The rear wheels of a small combat robot each need a centre that joins a belt drive to a rubber tyre. Two a year, so tooling must be avoided.

Distances run outward from the inboard face, in mm.

- Room along the axle: 30.
- Belt: T5, 6 wide, centred at 5.25. The wheel needs 28 teeth, and the belt must not walk off.
- Tyre: 80 outside, from 10 to 30. Its 34 bore has eight round pockets, 6 across, centred on that circle.
- Two bearings, 6 × 15 × 5, flush with the ends. A spacer 8.5 across and 20 long sits between their inner rings, and must stay in line while the axle is pushed in.
- Torque: 2.8 N m peak.
- Landing load: 750 N.
- Every gram counts.

Teeth, flanges, lugs and bearing seats in one piece would need several set-ups to machine. Printed in PA12 powder, they come in one go without tooling. Only the bearing seats are bored afterwards, to 14.9 mm for a press fit.

The toothed track is 7.5 mm wide for the 6 mm belt, between 52 mm flanges. The outer flange also backs the tyre. Eight lugs on the 34 mm barrel key the tyre: 2.8 N m at 17 mm radius is about 21 N on each, so the glue does not carry the drive alone.

The seats are 5.1 mm deep for 5 mm bearings. The shoulders thus stand back 0.1 mm at each end, and only the spacer is clamped between the inner rings. Between the seats the bore narrows to 9.2 mm, which keeps the spacer in line for the axle. Eight 4 mm holes, 20 mm deep, take out 2 g.

CAD program (FreeCAD, mm):

```python
"""Rear wheel core. Pulley inboard, tyre outboard."""

import math
import FreeCAD as App
import Part
from FreeCAD import Vector

LEAD_IN = 0.4
WHEEL_LENGTH = 30
WHEEL_BORE = 12.5
WHEEL_SEAT = 14.9
WHEEL_SEAT_DEPTH = 5.1
WHEEL_THROAT, WHEEL_RELIEF = 9.2, 1  # the throat keeps the bearing spacer in line for the axle
REAR_WIDTH = 20
REAR_BARREL = 34
LUGS, LUG_D = 8, 6  # they key the tyre to its core
CORE_HOLES, CORE_HOLE_R, CORE_HOLE_D = 8, 12.5, 4
FLANGE, TRACK = 1.5, 7.5
REAR_FLANGE = 52
PITCH = 5
REAR_TEETH = 28
T5 = {"width": 6, "back": 0.55, "land": 0.45, "tooth": [(0.9, 1.2), (1.3, 0)]}
T5_GROOVE = (3.3, 1.8, 1.9)  # mouth, floor, depth


def polar(shape, count):
    """Copies of a shape, evenly spaced around z."""
    return [shape.rotated(Vector(0, 0, 0), Vector(0, 0, 1), i * 360 / count) for i in range(count)]


def pitch_r(teeth):
    return teeth * PITCH / (2 * math.pi)


def t5_teeth(teeth, height):
    """A pulley for T5 belts, with a groove on x."""
    mouth, floor, depth = T5_GROOVE
    outside = pitch_r(teeth) - T5["land"]
    half = [(outside + 1, mouth / 2), (outside, mouth / 2), (outside - depth, floor / 2)]
    points = [Vector(x, y, 0) for x, y in half] + [Vector(x, -y, 0) for x, y in half[::-1]]
    groove = Part.Face(Part.makePolygon(points + points[:1])).extrude(Vector(0, 0, height))
    return Part.makeCylinder(outside, height).cut(polar(groove, teeth))


def barrel(d, height):
    """The seat of a tyre, with its driving lugs."""
    lug = Part.makeCylinder(LUG_D / 2, height, Vector(-d / 2, 0, 0))
    return Part.makeCylinder(d / 2, height).multiFuse(polar(lug, LUGS)).removeSplitter()


def wheel_bore():
    """A seat for a 696 bearing at each end, with a lead-in; the shoulders stand back, so that the spacer alone is clamped."""
    seat, deep, relief, throat = WHEEL_SEAT / 2, WHEEL_SEAT_DEPTH, WHEEL_BORE / 2, WHEEL_THROAT / 2
    half = [(seat + LEAD_IN, 0), (seat, LEAD_IN), (seat, deep), (relief, deep), (relief, deep + WHEEL_RELIEF), (throat, deep + WHEEL_RELIEF + relief - throat)]
    outline = [(0, 0), *half, *[(r, WHEEL_LENGTH - z) for r, z in half[::-1]], (0, WHEEL_LENGTH), (0, 0)]
    profile = Part.Face(Part.makePolygon([Vector(r, 0, z) for r, z in outline]))
    return profile.revolve(Vector(0, 0, 0), Vector(0, 0, 1), 360)


inner_flange = Part.makeCylinder(REAR_FLANGE / 2, FLANGE)
outer_flange = Part.makeCylinder(REAR_FLANGE / 2, WHEEL_LENGTH - REAR_WIDTH - FLANGE - TRACK, Vector(0, 0, FLANGE + TRACK))
core = t5_teeth(REAR_TEETH, FLANGE + TRACK)
core = core.multiFuse([inner_flange, outer_flange]).removeSplitter()
core = core.fuse(barrel(REAR_BARREL, WHEEL_LENGTH)).removeSplitter()
core = core.cut(wheel_bore())
hole = Part.makeCylinder(CORE_HOLE_D / 2, REAR_WIDTH, Vector(CORE_HOLE_R, 0, WHEEL_LENGTH - REAR_WIDTH))
core = core.cut(polar(hole, CORE_HOLES))

result = core.removeSplitter()
Part.show(result)
```
